- Shuts a lithium cell into its bay in a toy's head, and keeps the nearby leads tidy.
- Datum: middle of the bay's rim, x along it, y across, heights above the rim, in mm.
- Bay mouth 54.4 x 12.7. The cell, 52 x 10.3 and 36 g, stands 20.5 above the rim. It needs at least 0.9 a side for foam and swelling, and a foam pad squeezed to 2 on top.
- Posts 4.4 across at x ±33.5, level with the rim, with holes for 2.2 mm screws.
- Three cell leads, 1.1 thick, leave by a notch in the bay's +y wall at x 22.7.
- Two leads 1.0 thick (x 7) and ten 0.8 thick (x 14) rise past the same side. All must go in sideways, since their plugs are already on.
- 27 above the rim is free.
- It must not feed a fire, and must open only with a tool.
- 30,000 a year.

A lithium cell calls for a plastic that puts itself out, so this is an injection moulding in flame-retardant ABS.

The box continues the bay's 54.4 x 12.7 mm room upward and is 22.5 mm deep: 20.5 mm of cell plus 2 mm of squeezed foam. Walls and top are 1.6 mm, with draft that leaves 1.0 mm a side at the cell's top. Its rim closes the top of the lead notch. Two screws through the ears mean that it opens only with a screwdriver. A cup under each ear, 4.9 mm in bore, finds its post, and two ribs stiffen each ear.

The clip is a 1.2 mm finger on one stem, 2.2 mm off the side wall and open at both ends. Leads slide in sideways past nibs that leave 1.1 mm, so no plug has to pass through. The stem stands at x 19.8, with the cell's leads on one side and the other twelve on the other. The clip is only 5 mm tall and follows the pull, so it needs no slide.

The model, in CadQuery:

```python
"""Cell cover. Stands on the bay's rim, and shuts the notch of the cell's leads. All leads of the rear shell are slid sideways into its clip."""

import cadquery as cq

THIN_WALL = 1.6
RIB = 1.2
DRAFT = 0.6
LEAD_IN = 0.3
CLEAR_D = 2.6
PILOT_CUP_BORE, PILOT_CUP_D = 4.9, 7.4  # a cup that locates a piece on its boss
CELL_SIZE = (52, 10.3, 34.5)
BAY_MOUTH = (54.4, 12.7)
BAY_LEDGE = -74
BAY_TOP = -58
BAY_SCREW_X = 33.5
CELL_FOAM_FITTED = 2
EAR_RIB_Y, EAR_RIB_HEIGHT = 3, 4
CELL_BACK = BAY_LEDGE + CELL_FOAM_FITTED
CELL_FRONT = CELL_BACK + CELL_SIZE[2]
CLIP_FROM, CLIP_STEM, CLIP_TO, CLIP_GAP, CLIP_MOUTH, CLIP_HEIGHT = 4.4, 19.8, 26.2, 2.2, 1.1, 5  # holds the leads on the cell cover
COVER_SIDE = BAY_MOUTH[1] / 2 + THIN_WALL


def rounded_block(length, width, radius, height, taper):
    outline = cq.Sketch().rect(length, width).vertices().fillet(radius)
    return cq.Workplane("XY").placeSketch(outline).extrude(height, taper=taper)


room = CELL_FRONT + CELL_FOAM_FITTED - BAY_TOP
cover = (
    rounded_block(BAY_MOUTH[0] + 2 * THIN_WALL, 2 * COVER_SIDE, 1 + THIN_WALL, room + THIN_WALL, DRAFT)
    .faces(">Z")
    .edges()
    .fillet(1.2)
)
ears = cq.Workplane("XY").slot2D(2 * BAY_SCREW_X + PILOT_CUP_D, PILOT_CUP_D).extrude(THIN_WALL)
ear_ribs = (  # ribs on the ears
    cq.Workplane("XY", origin=(0, 0, THIN_WALL))
    .pushPoints([(0, -EAR_RIB_Y), (0, EAR_RIB_Y)])
    .rect(2 * BAY_SCREW_X, RIB)
    .extrude(EAR_RIB_HEIGHT, taper=DRAFT)
)
clip_outline = (  # the clip: a finger on a stem, with a nib at each end
    cq.Sketch()
    .push([((CLIP_FROM + CLIP_TO) / 2, COVER_SIDE + CLIP_GAP + RIB / 2)])
    .rect(CLIP_TO - CLIP_FROM, RIB)
    .reset()
    .push([(CLIP_STEM, COVER_SIDE + (CLIP_GAP - 1) / 2)])
    .rect(RIB, CLIP_GAP + 1)
    .reset()
    .push([(x, COVER_SIDE + (CLIP_MOUTH + CLIP_GAP) / 2) for x in (CLIP_FROM + RIB / 2, CLIP_TO - RIB / 2)])
    .rect(RIB, CLIP_GAP - CLIP_MOUTH)
    .reset()
    .clean()
)
clip = cq.Workplane("XY").placeSketch(clip_outline).extrude(CLIP_HEIGHT, taper=DRAFT)
cover = cover.union(ears).union(ear_ribs).union(clip)

cover = cover.cut(rounded_block(*BAY_MOUTH, 1, room, DRAFT))
cover = cover.cut(rounded_block(BAY_MOUTH[0] + 2 * LEAD_IN, BAY_MOUTH[1] + 2 * LEAD_IN, 1 + LEAD_IN, 1, 20))

under_seat = cq.Vector(0, 0, -RIB)
cup = cq.Workplane(obj=cq.Solid.makeCone(PILOT_CUP_D / 2 - 0.05, PILOT_CUP_D / 2, RIB, under_seat)).cut(
    cq.Workplane(obj=cq.Solid.makeCone(PILOT_CUP_BORE / 2 + LEAD_IN, PILOT_CUP_BORE / 2, RIB, under_seat))
)
for s in (-1, 1):
    cover = cover.union(cup.translate((s * BAY_SCREW_X, 0, 0)))
screw_holes = (
    cq.Workplane("XY")
    .pushPoints([(s * BAY_SCREW_X, 0) for s in (-1, 1)])
    .circle(CLEAR_D / 2)
    .extrude(THIN_WALL)
)

result = cover.cut(screw_holes)
```
